- First driver in a small servo's gear train; 200,000 a year.
- Sits on a plain 1.5 mm motor shaft that ends 4.1 mm above the motor's face. The motor's boss takes up the first 1.5 mm.
- Drives a nylon wheel of 51 teeth, module 0.3, 20 degrees, profile shift -0.45, 15.63 mm over the tips, at 9.0 mm centres. The wheel's teeth lie 2.4 to 3.6 mm above the motor's face.
- Ratio 5.67 : 1.
- 3.56 mN m at stall, 19,300 rpm running free, frequent reversals.
- Turns inside a fixed bore, 4.2 mm at its narrowest.
- Greased, -20 to 60 C.

A ratio of 5.67 against 51 teeth means 9 teeth, and the difficulty is what remains between tooth root and bore. I shift the profile outward by 0.45, which the wheel's -0.45 matches. That nearly removes the undercut and leaves 0.37 mm of metal over the bore, with tips at 3.51 mm.

The tooth load is small, 3.56 / 1.35 = 2.6 N, but this is the fastest mesh, so the teeth must run true. I choose free-cutting brass: the blank is turned and reamed, then hobbed on its own bore.

The bore is 1.48 mm, a 0.02 mm press on the shaft, so no flat or screw is needed. A small cone at one end leads the shaft in. At 2.0 mm long, the pinion overlaps the 1.2 mm wheel by 0.4 mm at each side and still clears the motor's boss.

The model, in build123d:

```python
"""Motor pinion. Origin: middle of the end with the lead-in, which faces the motor and sits 2.0 mm above the motor's face."""

import math
from collections import namedtuple
from build123d import *

MOTOR_CENTRES = 9.0
Teeth = namedtuple("Teeth", "count shift tip_d")
Mesh = namedtuple("Mesh", "module pressure_angle centres backlash pinion wheel")
MESH_1 = Mesh(0.3, 20, MOTOR_CENTRES, 0.06, Teeth(9, 0.45, 3.51), Teeth(51, -0.45, 15.63))  # motor to gear 1
TIP_CLEARANCE = 0.25  # in modules
PINION_H = 2.0
PINION_BORE = 1.48
PINION_LEAD_IN = 0.1
UP = (Align.CENTER, Align.CENTER, Align.MIN)


def polar(radius, angle):
    return radius * math.cos(angle), radius * math.sin(angle)


def involute_teeth(mesh, teeth, mate, first):
    """A spur gear's outline with full round roots; one tooth points to the angle first."""
    module, count, pressure = mesh.module, teeth.count, math.radians(mesh.pressure_angle)
    base_r = module * count / 2 * math.cos(pressure)
    tip_r, root_r = teeth.tip_d / 2, mesh.centres - mate.tip_d / 2 - TIP_CLEARANCE * module
    foot_r = max(base_r, root_r + module / 4)
    thickness = math.pi / 2 + 2 * teeth.shift * math.tan(pressure) - mesh.backlash / 2 / module
    involute = lambda angle: math.tan(angle) - angle
    half = lambda r: thickness / count + involute(pressure) - involute(math.acos(base_r / r))
    flank, step = [foot_r + (tip_r - foot_r) * share for share in (0, 0.12, 0.35, 0.65, 1)], 2 * math.pi / count
    points = [*[polar(r, -half(r)) for r in flank], (tip_r, 0), *[polar(r, half(r)) for r in reversed(flank)], polar(root_r, step / 2), polar(foot_r, step - half(foot_r))]
    with BuildLine() as tooth:
        for k in range(0, len(points) - 1, 2):
            ThreePointArc(*points[k:k + 3])
    with BuildSketch() as outline:
        make_face([edge.rotate(Axis.Z, first + k * 360 / count) for k in range(count) for edge in tooth.edges()])
    return outline.sketch


def pinion_teeth(mesh, toward):
    """The pinion of a mesh, with a tooth toward its wheel."""
    return involute_teeth(mesh, mesh.pinion, mesh.wheel, toward)


with BuildPart() as pinion:
    extrude(pinion_teeth(MESH_1, 0), PINION_H)
    Cylinder(PINION_BORE / 2, PINION_H, align=UP, mode=Mode.SUBTRACT)
    Cone(PINION_BORE / 2 + PINION_LEAD_IN, PINION_BORE / 2, PINION_LEAD_IN, align=UP, mode=Mode.SUBTRACT)

result = pinion.part
```
